- Closes one slot of a motor's stator toward the rotor, so that no wire reaches the air gap.
- Distances are from the motor's axis. The slot starts at 16.8 mm, where it is 3.3 mm wide, and widens outward with 20° between its sides.
- Toward the rotor the slot narrows to a mouth of 1.8 mm between steel lips; the wedge rests on these.
- A liner 0.35 mm thick covers the slot's sides and is open toward the rotor.
- The stack is 60 mm long. Wires leave at both ends and must not touch its edges.
- 90 V supply, up to 155 °C; varnished in place.
- It is pushed in lengthwise with the coil.
- 36,000 a year.

A flat strip would close the mouth but leave a path for sparks at its edges, between strip and liner. The wedge is therefore a channel. Its rounded corners rest on the edges of the steel lips, and its legs reach 3 mm outward inside the liner and overlap it by about 2.4 mm.

It is made of 0.35 mm PET film faced with aramid paper, a class F laminate. The film is drawn through a hot former and cut to length, which needs no mould and suits a constant section.

The floor is flat for only 1.4 mm, less than the 1.8 mm mouth, so it sinks 0.03 mm between the lips until the rounded corners bear on them. Where the legs begin, the channel is 2.8 mm wide, so it can't slip through. Corners are rounded 0.7 mm outside, twice the film's thickness, so the film bends without cracking. At 64 mm the wedge stands 2 mm out of the stack at each end and keeps the wires off the steel's edges.

CAD program (OpenSCAD, mm):

```openscad
// Slot wedge.

$fn = 96;

SHEET = 0.5;
SHEETS = 120;
STACK_L = SHEET * SHEETS;
SLOTS = 18;
TOOTH = 2.6;
SLOT_FROM = 16.8;
SLOT_ANGLE = 360 / SLOTS;
// the wedge is a channel whose legs lap inside the liner
FILM = 0.35;
WEDGE_LEG = 3;
CUFF = 2;
eps = 0.01;

function lean(height, angle) = height * tan(angle);

// Between teeth with parallel flanks.
function slot_half_width(x) =
    lean(x, SLOT_ANGLE / 2) - TOOTH / 2 / cos(SLOT_ANGLE / 2);

// The wedge's outside, or what lies this far within it.
// The open end can run on by extra, along the same flanks.
module wedge_section(inset = 0, extra = 0) {
    r = 2 * FILM - inset;
    start = SLOT_FROM + inset + r;  // centres of the rounded corners
    end = SLOT_FROM + WEDGE_LEG + extra;
    side = (FILM + inset) / cos(SLOT_ANGLE / 2);
    near = slot_half_width(start) - side - r / cos(SLOT_ANGLE / 2);
    far = slot_half_width(end) - side;

    hull() {
        for (y = [-near, near])
            translate([start, y])
                circle(r);
        polygon([[start, near], [start, -near], [end, -far], [end, far]]);
    }
}

module wedge() {
    linear_extrude(STACK_L + 2 * CUFF)
        difference() {
            wedge_section();
            wedge_section(FILM, eps);
        }
}

wedge();
```
